- A robot joint has a cast housing and a cap, cut at two different slants. This ring fills the wedge between them, and is seen from all sides.
- Datum: z along the joint's axis; x toward the housing's side branch, whose axis is z = 0.
- Housing rim: the plane z = 33 + 0.5x, 118 mm across outside, 110 inside. Beside the branch, the blend between branch and housing carries the outside out to x = 60.1, over a width of some 55 mm.
- Cap edge: the plane z = 43.5 + 0.375x. Its outline reaches 55.4 mm from the axis toward +x and 58.6 toward −x; the wall is 2.5 mm.
- The cap's screws press the ring onto the housing. It must centre itself there.
- A circuit board and its spacers inside reach 52.7 mm from the axis.
- Splashes and wiping (IP54), with liquid gasket on both edges.
- 360 a year.

Both edges lie on slants and the outside must run smoothly from housing to cap, so the ring is moulded in PC-ABS. The mould parts on the slant and needs no slides.

The ring is 18 mm high away from the branch and tapers to about 1.3 mm beside it. Its outside leans inward from the rim to the cap's outline, which also gives the draft. Its lower edge follows the housing's outline: 59 mm from the axis, and up to 60.1 beside the branch, where the blend carries the housing outward. A plain round edge at 59 mm would leave a ledge up to 1.1 mm wide there. At its upper edge the wall is 2.5 mm, like the cap's, so the two meet edge to edge.

A lip 3 mm long enters the housing and centres the ring. It has little room: the housing's bore is at 55 mm and the board's spacers reach 52.7. The lip takes 54.7 to 53.2 mm, so it is 1.5 mm thick and clears the bore by 0.3 and the spacers by 0.5. The ring can shift by the 0.3 in the bore, which still leaves 0.2 at the spacers. With its inside at 52.8 mm the lip would clear them by only 0.1, and strike one when the ring shifts. A floor 1.2 mm thick joins lip and outer wall, which stand up to 1.1 mm apart.

The part in CadQuery (millimetres):

```python
"""Large trim."""

import math
import cadquery as cq

r, wall, shell = 59, 4, 2.5
rim, trim, lip = 33, 43.5, 3
RIM_SLOPE, TRIM_SLOPE, CAP_TAPER, TRIM_DRAFT = 0.5, 0.375, 0.075, 0.35
BLEND_OUT, BLEND_HALF = 1.06, 28.4  # how far the blend beside the stub carries the housing's rim outward, and half the width over which it does


def slant(height, slope):
    """The plane of a trim ring's edge, which rises toward the stub."""
    return cq.Plane(origin=(0, 0, height), xDir=(1, 0, slope), normal=(-slope, 0, 1))


def cap_r(z):
    return r - TRIM_DRAFT - CAP_TAPER * (z - trim + TRIM_SLOPE * r)


def slanted_ring(plane, slope, near, far):
    """The ellipse in which a slanted plane cuts a barrel that reaches near toward the stub and far away from it."""
    return (
        cq.Workplane(plane)
        .moveTo((near - far) / 2 * math.hypot(1, slope), 0)
        .ellipse((near + far) / 2 * math.hypot(1, slope), math.sqrt(near * far))
        .val()
    )


def rim_r(angle):
    """The housing's outline at its rim: the barrel, which the blend carries outward beside the stub."""
    aside = r * math.sin(angle) / BLEND_HALF
    return r + (BLEND_OUT * max(0, 1 - aside ** 2) ** 2 if math.cos(angle) > 0 else 0)


def traced_ring(plane, slope, reach):
    """A closed curve on a slanted plane, through points that lie reach(angle) from the barrel's axis."""
    angles = [math.radians(5 * k) for k in range(72)]
    points = [(reach(a) * math.cos(a) * math.hypot(1, slope), reach(a) * math.sin(a)) for a in angles]
    return cq.Workplane(plane).spline(points, periodic=True, makeWire=True).val()


def loft(*rings):
    return cq.Workplane(obj=cq.Solid.makeLoft(list(rings), True))


end, low, floor = (slant(rim + up, RIM_SLOPE) for up in (-lip, 0, 1.2))
high = slant(trim, TRIM_SLOPE)
near, far = (cap_r(trim) / (1 + side * CAP_TAPER * TRIM_SLOPE) for side in (1, -1))
lip_r = r - wall - 0.3

body = loft(
    traced_ring(low, RIM_SLOPE, rim_r),
    traced_ring(high, TRIM_SLOPE, lambda a: cap_r(trim) / (1 + CAP_TAPER * TRIM_SLOPE * math.cos(a))),
)
spigot = loft(
    slanted_ring(end, RIM_SLOPE, lip_r - 0.15, lip_r - 0.15),
    slanted_ring(low, RIM_SLOPE, lip_r, lip_r),
)
inner = near - shell, far - shell
cavity = loft(
    slanted_ring(floor, RIM_SLOPE, inner[0] - 0.1, inner[1] - 0.35),
    slanted_ring(high, TRIM_SLOPE, *inner),
)
# The lip's inside stays clear of the board's spacers, even when the ring sits off centre
lip_bore = loft(
    slanted_ring(end, RIM_SLOPE, lip_r - 1.4, lip_r - 1.4),
    slanted_ring(floor, RIM_SLOPE, lip_r - 1.5, lip_r - 1.5),
)

result = body.union(spigot).cut(cavity).cut(lip_bore)
```
